Front hinge plate of a toy engine's cylinder bank, which a child swings 45 degrees between V and flat. Datum: the crank's axis at the bank's front face; x forward, z along the bores, +y toward the engine's middle.

- The bank has a 2.8 mm square tenon, 1.8 long, centred at z = 14.6.
- The hinge spigot is 5.2 mm across back to x = 1.5, then tapers to 4.8 at its end. The other bank's eye, 9.2 mm across, shares it from x = 2.75 to 4.1. Behind that eye the other bank's plate is cut away to 9.6 mm across; in V the rest of it comes within 0.2 mm of the engine's middle plane, which is z = y here.
- A fixed hub, radius 9.0, starts at x = 4.3. On its edge are two nubs, 0.7 high with 45 degree flanks. One lies 11.3 degrees to -y of the bank's centre line in V, the other 0.3 degrees to +y in flat. The plate must click behind them.
- In V it stops on a beam: one face 7.07 mm from the bore plane, then from z = 12.2 a side leaning 45 degrees toward +y. In flat it rests on a rod 7.0 mm away at -y.
- Hand force 3 to 8 N. 100,000 a year.

Hinge, stop and click all come together here, and all can be drawn along the crank's axis. So it is one ABS moulding, 4.1 mm thick, with no separate spring.

The eye takes only the inner 2.65 mm. In front of it the plate is cut away to 9.6 mm diameter for the other bank's eye. The hole is 5.3 mm, close enough to swing without rattling. A lug at +y follows the beam's corner and stops the bank in V.

The click is a pin on a tongue cut free by a 0.9 mm slit. The pin reaches 2 mm past the front face, over the hub's edge. Its nose runs at 9.2 mm radius, 0.2 clear of the hub, and a nub lifts it 0.5 mm. The tongue is 6.8 mm long and about 1.5 thick, so the strain is 1.5 x 1.47 x 0.5/6.8² = 2.4 %. ABS takes that for the moment of the click, and at rest the tongue is slack.

Crush ribs in a square hole grip the bank's tenon.

The model, in CadQuery:

```python
"""Near front end plate. It is drawn with x forward and mirrored at the end, so in the finished solid forward is -x."""

import math
import cadquery as cq

DRAFT = 1.0
PLAY = 0.2  # running fits
SLIP = 0.1  # pivots and slides that a hand sets
GRIP = 0.2  # a peg crushes the ribs in its hole: 0.1 to 0.3 within the mouldings' scatter, while the hole's wall stays clear of it
TENON_RIB = 0.7
BEAM_HALF = 3.6
BANK_ANGLE = 45
BANK_HALF_W = 7.0
BANK_FOOT = 11.0
BANK_TOP = 21.8
TENON_W, TENON_L, TENON_H, TENON_Z = 2.8, 1.8, 2.8, 13.2
FRONT_EYE_D, PIVOT_D, END_PLATE_T = 9.2, 5.2, 4.1
FRONT_EYE_SEAM = 2.7  # between the eyes of the two banks
CLICK, CLICK_D, CLICK_L, CLICK_LAND = (-1.0, 10.3), 1.9, 2.0, 0.4  # a sprung pin on each bank rides over two nubs on the fixed hub
CLICK_NOSE_R = 9.2
CLICK_ROOT, CLICK_T, CLICK_SLIT = 5.8, (1.5, 1.3), 0.9  # its tongue, at the root and at the pin


def across(x, y=0.0, z=0.0):
    """A workplane square to the x axis. Its coordinates are (y, z)."""
    return cq.Workplane("YZ", origin=(x, y, z))


body = END_PLATE_T
lug, middle = BEAM_HALF / math.sin(math.radians(BANK_ANGLE)), FRONT_EYE_SEAM
lug_top = 11.2 + lug
shoulder = BANK_TOP - 1.4

# the bank's end, the corner below the lug, and the lug; they overlap so that their drafted sides meet in sharp corners
plate = (
    across(0)
    .polyline([
        (-BANK_HALF_W, 0.3),
        (0, 0.3),
        (BANK_HALF_W + 0.075, lug_top - (shoulder - lug_top) / 2),
        (BANK_HALF_W - 0.15, shoulder),
        (BANK_HALF_W - 1.1, BANK_TOP),
        (1.2 - BANK_HALF_W, BANK_TOP),
        (0.15 - BANK_HALF_W, BANK_TOP - 1.6),
    ])
    .close()
    .extrude(body, taper=DRAFT / 2)
)
corner = (
    across(0)
    .polyline([(0, 0.3), (BANK_HALF_W, BANK_HALF_W + 0.3), (BANK_HALF_W, 9.1 + lug), (0, 9.1 + lug)])
    .close()
    .extrude(body, taper=DRAFT / 2)
)
ear = (
    across(0)
    .polyline([(5.0, 5.0 + lug), (9.1, 9.1 + lug), (5.0, 13.2 + lug)])
    .close()
    .extrude(body, taper=DRAFT / 2)
)
plate = plate.union(corner).union(ear)

# bulge at the top, over a sunk panel
bulge_half = math.sqrt(5.3**2 - 2.8**2)
bulge = (
    cq.Workplane("XY", origin=(0, 0, BANK_TOP - 4.2))
    .moveTo(body - 0.5, -bulge_half)
    .threePointArc((body + 2.0, 0), (body - 0.5, bulge_half))
    .close()
    .extrude(4.0)
)
panel_z0, panel_z1 = BANK_FOOT + 2.2, BANK_TOP - 4.2
panel = across(body - 1.1, 0, (panel_z0 + panel_z1) / 2).rect(8.8, panel_z1 - panel_z0).extrude(1.1)
dimples = (
    across(body - 0.5)
    .pushPoints([(side * 5.6, z) for side in (1, -1) for z in (13.2, 19.0)])
    .circle(0.5)
    .extrude(0.5)
)
plate = plate.union(bulge).cut(panel).cut(dimples)

# eye and pivot
seam = middle - 0.05
plate = (
    plate
    .cut(across(seam).circle(FRONT_EYE_D / 2 + PLAY).extrude(END_PLATE_T - seam))
    .union(across(0).circle(FRONT_EYE_D / 2).extrude(seam))
    .cut(across(0).circle((PIVOT_D + SLIP) / 2).extrude(END_PLATE_T))
)

# the detent's pin stands on a tongue that lies square to its lift
(y, z), (thick, thin), nose, r = CLICK, CLICK_T, math.hypot(*CLICK) - CLICK_NOSE_R, CLICK_D / 2
slit_draft = DRAFT * 0.6
spread = body * math.tan(math.radians(slit_draft))  # the tongue and the pin's foot widen by this towards x = 0


def pin_section(x, grow=0.0):
    """The pin's outline at x, all its sides moved out by grow."""
    k = grow * math.tan(math.radians(22.5))
    land, tip = CLICK_LAND / 2 + k, -nose - grow
    side, cheek = r + grow, r - CLICK_LAND / 2 - nose - k
    return (
        cq.Workplane(cq.Plane(origin=(x, y, z), xDir=(0, z, -y), normal=(1, 0, 0)))
        .moveTo(-land, tip)
        .lineTo(land, tip)
        .lineTo(side, cheek)
        .lineTo(side, 0.15)
        .tangentArcPoint((0.15, side), relative=False)
        .lineTo(-0.15, side)
        .tangentArcPoint((-side, 0.15), relative=False)
        .lineTo(-side, cheek)
        .close()
    )


# the window is wide around the pin and narrower along the tongue
u0, wide, narrow = y - r - CLICK_SLIT, r + CLICK_SLIT, thick / 2 + CLICK_SLIT
window = (
    across(body, 0, z)
    .moveTo(y + CLICK_D, wide)
    .lineTo(u0 + 1, wide)
    .tangentArcPoint((u0, wide - 1), relative=False)
    .lineTo(u0, 1 - wide)
    .tangentArcPoint((u0 + 1, -wide), relative=False)
    .lineTo(y + CLICK_D, -wide)
    .lineTo(y + 3 * CLICK_D, wide - 2 * narrow)
    .lineTo(y + 3 * CLICK_D, 2 * narrow - wide)
    .close()
    .extrude(-body, taper=slit_draft)
)
window_root = (
    across(body, 0, z)
    .moveTo(0, -narrow)
    .lineTo(CLICK_ROOT - 0.4, -narrow)
    .tangentArcPoint((CLICK_ROOT, 0.4 - narrow), relative=False)
    .lineTo(CLICK_ROOT, narrow - 0.4)
    .tangentArcPoint((CLICK_ROOT - 0.4, narrow), relative=False)
    .lineTo(0, narrow)
    .close()
    .extrude(-body, taper=slit_draft)
)
tongue = (
    across(0, 0, z)
    .polyline([
        (y, -thin / 2 - spread),
        (CLICK_ROOT + 1, -thick / 2 - spread),
        (CLICK_ROOT + 1, thick / 2 + spread),
        (y, thin / 2 + spread),
    ])
    .close()
    .extrude(body, taper=slit_draft)
)
pin_foot = pin_section(0, spread).extrude(body, taper=slit_draft)
slit = window.union(window_root).cut(tongue).cut(pin_foot)
plate = plate.cut(slit).union(pin_section(body).extrude(CLICK_L))

# mortise: its four ribs give way to the tenon
mortise_l = TENON_L + 0.1
mortise_plane = across(0, 0, TENON_Z + TENON_H / 2)
mortise = (
    mortise_plane.rect(TENON_W + SLIP, TENON_H + SLIP).extrude(mortise_l)
    .cut(mortise_plane.rect(2 * TENON_W, TENON_RIB).extrude(mortise_l))
    .cut(mortise_plane.rect(TENON_RIB, 2 * TENON_H).extrude(mortise_l))
    .union(mortise_plane.rect(TENON_W - GRIP, TENON_H - GRIP).extrude(mortise_l))
)
plate = plate.cut(mortise)

result = plate.mirror("YZ")
```
